- Covers a small loudspeaker in the cheek of a robot's head, one on each side, and lets its sound out.
- Seat: an oval recess of 58.4 x 30.4 mm, 4 mm deep, with a flat ledge. The opening inside the ledge is 53 x 25 mm.
- The 2 W loudspeaker sits 6 mm behind the ledge. Its cone must be safe from fingers and pens.
- The grille should lie a little below the white surface round it and read as a dark opening.
- No load but a prodding finger. Indoors.
- Quantity: 40 a year.

The recess gives the outline, so what is left to choose is the plate and its openings. I laser-cut it from black ABS sheet, 3 mm thick: it lies 1 mm below the surface, and its edge is protected.

The oval is 58 x 30 mm, with 0.2 mm of play all round for the glue and for a painted recess. It rests on the ledge.

Three slots, each 38 x 3 mm and 6 mm apart, let the sound out. Together they open about 340 mm², over a quarter of the hole behind. They are too narrow for a finger, and the 3 mm bars between them are as deep as they are wide, so they don't flex when prodded. By themselves they would let a thin pen in to the cone, which lies 2 mm inside the loudspeaker's rim and only 11 mm behind the plate's face. Wider bars would stop no more of those and would cost sound. So I back the plate with a stainless steel mesh with 1 mm openings and 0.3 mm wire, blackened so that the slots stay dark and cut to an oval of 50 x 22 mm. Even a thin pen's refill is over 2 mm thick and can't pass it. Epoxy holds the mesh on the bars as well as round the slots, so that a prod doesn't peel it off. The mesh covers all three slots, clears the edge of the opening by 1.5 mm all round and leaves about 200 mm² open for the sound, a sixth of the hole behind.

The part in FreeCAD (millimetres):

```python
"""Front grille."""

import FreeCAD as App
import Part
from FreeCAD import Vector

CENTRE = [(0, 0)]
GRILLES = {"front": ((-13, 107, 238), 58, 30), "rear": ((44, 110, 209), 48, 24)}  # middle, length, width
GRILLE_T = 3


def slots(points, length, width, z0, z1):
    r = width / 2
    s = length / 2 - r
    solids = []
    for x, y in points:
        oval = Part.Wire([
            Part.LineSegment(Vector(x - s, y - r, z0), Vector(x + s, y - r, z0)).toShape(),
            Part.Arc(Vector(x + s, y - r, z0), Vector(x + s + r, y, z0), Vector(x + s, y + r, z0)).toShape(),
            Part.LineSegment(Vector(x + s, y + r, z0), Vector(x - s, y + r, z0)).toShape(),
            Part.Arc(Vector(x - s, y + r, z0), Vector(x - s - r, y, z0), Vector(x - s, y - r, z0)).toShape(),
        ])
        solids.append(Part.Face(oval).extrude(Vector(0, 0, z1 - z0)))
    return solids


name = "front"

_, length, width = GRILLES[name]
plate = slots(CENTRE, length, width, 0, GRILLE_T)[0]
plate = plate.cut(slots([(0, y) for y in (-6, 0, 6)], length - 20, 3, 0, GRILLE_T))  # the steel mesh glued to the back, z = 0, isn't drawn

result = plate
Part.show(result)
```
